A bought laser scanner measures the pipe from the front of a sewer robot, and it needs a holder; 150 a year. The scanner weighs 110 g and is sealed by itself. Its body is 39 mm square, with corners rounded to 4.4 mm, and 24 mm long; ahead of that a round turret of 38 mm sticks out to 49 mm and must stay free to see all round. The datum is the scanner's axis on the robot's flat plastic front. That front is 63 mm wide and reaches from 15 mm below the axis to 27 mm above it; a deck lies 41 mm below the axis. It has M2.5 inserts 27.5 mm to each side, at 22 mm above and 10 mm below, and an opening behind the scanner for its cable. Expect sewage and a knock of 150 N on the holder's front edge.

The scanner is already watertight, so this part only has to hold and guard it. Acetal does not corrode, takes knocks and mills cleanly; 150 a year do not pay for a mould.

A square pocket of 39.4 mm, 24 mm deep, takes the scanner's body from behind. In front, 4 mm of material stays, with a 38.4 mm hole for the turret. The corners of the pocket stop the body, so the scanner is trapped against the robot's front and needs no screws of its own. The turret stands 21 mm clear of the holder.

The block is 47 × 46 mm, with side walls of 3.8 mm and 2.3 mm under the scanner, and hangs lower than its flange because the scanner is taller than the front below the axis. The flange is 4 mm thick. A 150 N knock, 28 mm out, puts about 150 × 28 / 36 / 2 = 58 N on each screw of the far pair.

The part in CadQuery (millimetres):

```python
"""Profiler housing. The origin is on the scanner's axis, on the robot's front; z points ahead and y up, so UP below means ahead."""

import cadquery as cq

LAMP_Z = 197
PROFILER_Z, PROFILER_BLOCK, PROFILER_FLANGE = 191, (47, 46, 28), (62, 40, 4)
PROFILER_BODY, PROFILER_HEAD = (39, 24), 38  # the bought scanner: side and length of its body, diameter of its turret
PROFILER_CHAMFER = 0.8
CLEAR = {2: 2.4, 2.5: 2.9, 3: 3.4, 4: 4.5, 5: 5.5}
UP = (0, 0, 1)
SIDES = (1, -1)


def pairs(points):
    return [(s * x, y) for x, y in points for s in SIDES]


PROFILER_SCREWS = pairs([(27.5, 22), (27.5, -10)])


def lead_in(z, d, size=0.4, slope=1):
    depth = size / slope
    return cq.Workplane(obj=cq.Solid.makeCone(d / 2, d / 2 + size, depth, cq.Vector(0, 0, z - depth), cq.Vector(*UP)))


def rounded(x, y, r, depth):
    """A block on the XY plane: the rectangle between the limits x and y, with round corners."""
    return (
        cq.Workplane("XY", origin=(sum(x) / 2, sum(y) / 2, 0))
        .box(x[1] - x[0], y[1] - y[0], depth, centered=(True, True, False))
        .edges("|Z")
        .fillet(r)
    )


def span(width):
    return -width / 2, width / 2


(w, h, length), (flange_w, flange_h, flange_t) = PROFILER_BLOCK, PROFILER_FLANGE
top = LAMP_Z - PROFILER_Z + flange_h / 2

block = rounded(span(w), (top - 2 - h, top - 2), 5, length).faces(">Z").edges().fillet(2)
flange = rounded(span(flange_w), (top - flange_h, top), 3, flange_t)
body = rounded(span(PROFILER_BODY[0] + 0.4), span(PROFILER_BODY[0] + 0.4), 4.4, PROFILER_BODY[1])
head = (
    cq.Workplane("XY")
    .workplane(offset=PROFILER_BODY[1])
    .circle((PROFILER_HEAD + 0.4) / 2)
    .extrude(length - PROFILER_BODY[1])
)
screws = cq.Workplane("XY").pushPoints(PROFILER_SCREWS).circle(CLEAR[2.5] / 2).extrude(flange_t)

result = (
    block.union(flange)
    .cut(body)
    .cut(head)
    .cut(lead_in(length, PROFILER_HEAD + 0.4, PROFILER_CHAMFER))
    .cut(screws)
)
```
